- Clamps the inner ring of the bearing that carries a welding robot's hollow tool flange, and turns with the flange at up to 117 rpm.
- Datum: the bearing's front face, z 0, tool side positive.
- Flange: M64 × 1 thread from z 2.65 to 14.
- Bearing: 65 × 85 × 10; inner ring 71.4 mm outside, outer ring 71.6 inside.
- The fixed housing has a 79 mm bore up to z 3. Ahead of it sits a lip seal for a 75 mm track, from z 3 to 9.
- The tool's mount starts at z 15.
- Axial pull up to 450 N, tilting at the bearing up to 51 N m. Grease inside, spatter and dust outside.
- Tightened from the tool side, with threadlocker, before the mount is fitted.
- 3000 a year.

The seal needs a 75 mm track just where the nut sits, so the nut's own outside is the track and no separate sleeve is needed. It is turned from 42CrMo4, which gives the fine thread strong flanks. Left as turned, the track wouldn't be fit for the lip: feed marks can carry grease out, and dust wears the soft steel. So it is induction hardened to 55 HRC under the seal, from z 3 to 9. Then its whole length is plunge-ground to 75 mm, free of lead, to Ra 0.2 to 0.8 µm, which leaves no step for the lip to cross.

At the bearing end a nose of 71 mm, 2 mm long, presses only the inner ring. A full 75 mm face would rub on the fixed outer ring. Beyond the nose the track clears the housing's bore by 2 mm all round.

The nut is 14 mm long and ends level with the thread, 1 mm short of the tool's mount. Its 11 mm of engaged thread is far more than these loads need.

Flats would cut into the seal track, so it is tightened by a pin spanner in four 2.5 mm holes in the front face. On a 69.5 mm circle they leave 1.5 mm to both thread and track.

The front edge has only a 0.5 mm chamfer, down to 74 mm, and could cut the seal's lip. The lip wants a slope down to about 70.5 mm, but the holes reach out to 72 mm, and the slope would cut into them. So the seal is pushed on over a tapered fitting sleeve, a tool that is used again for every nut. Its skirt, 0.4 mm thick, slips 4 mm over the track and covers the edge; ahead of the nut the sleeve tapers to 70 mm. The skirt ends at z 10, 1 mm short of the seal's place, so the lip slides off it onto the track, and the sleeve is drawn off before the mount is fitted. Whoever renews the seal needs the sleeve too.

The model, in CadQuery:

```python
"""Ring nut. The tool side is +Z, as in the brief, but the bearing's front face lies at z 80 here, not at z 0."""

import math
import cadquery as cq

LEAD = 0.5  # lead-in chamfer of seats and shaft ends
RACE_X = (70, 80)
NUT_END = 94

NUT_THREAD = 64
# The 75 mm outside is a seal's track: induction hardened to 55 HRC from z 83 to 89, then plunge-ground over its whole length, free of lead, to Ra 0.2 to 0.8 µm.
# The seal goes on over a fitting sleeve, as a longer slope on the front edge would cut into the pin spanner's holes.
front = RACE_X[1]
shoulder = front + 2
nose_r, track_r, bore_r = 71 / 2, 75 / 2, NUT_THREAD / 2

outside = [
    (nose_r - LEAD, front),
    (nose_r, front + LEAD),
    (nose_r, shoulder),
    (track_r - LEAD, shoulder),
    (track_r, shoulder + LEAD),
    (track_r, NUT_END - LEAD),
    (track_r - LEAD, NUT_END),
]
inside = [
    (bore_r + LEAD, front),
    (bore_r, front + LEAD),
    (bore_r, NUT_END - LEAD),
    (bore_r + LEAD, NUT_END),
]
nut = cq.Workplane("XZ").polyline(outside + inside[::-1]).close().revolve(360, (0, 0), (0, 1))

# pin spanner
pin_r, pin_depth = 2.5 / 2, 3
drill = (
    cq.Workplane("XZ")
    .polyline([
        (0, 0.5),
        (pin_r, 0.5),
        (pin_r, -pin_depth),
        (0, -pin_depth - pin_r * math.tan(math.radians(20))),
    ])
    .close()
    .revolve(360, (0, 0), (0, 1))
    .val()
)
pin_holes = (
    cq.Workplane("XY", origin=(0, 0, NUT_END))
    .polarArray(69.5 / 2, 45, 360, 4)
    .eachpoint(lambda loc: drill.moved(loc), useLocalCoordinates=True)
)

result = nut.cut(pin_holes)
```
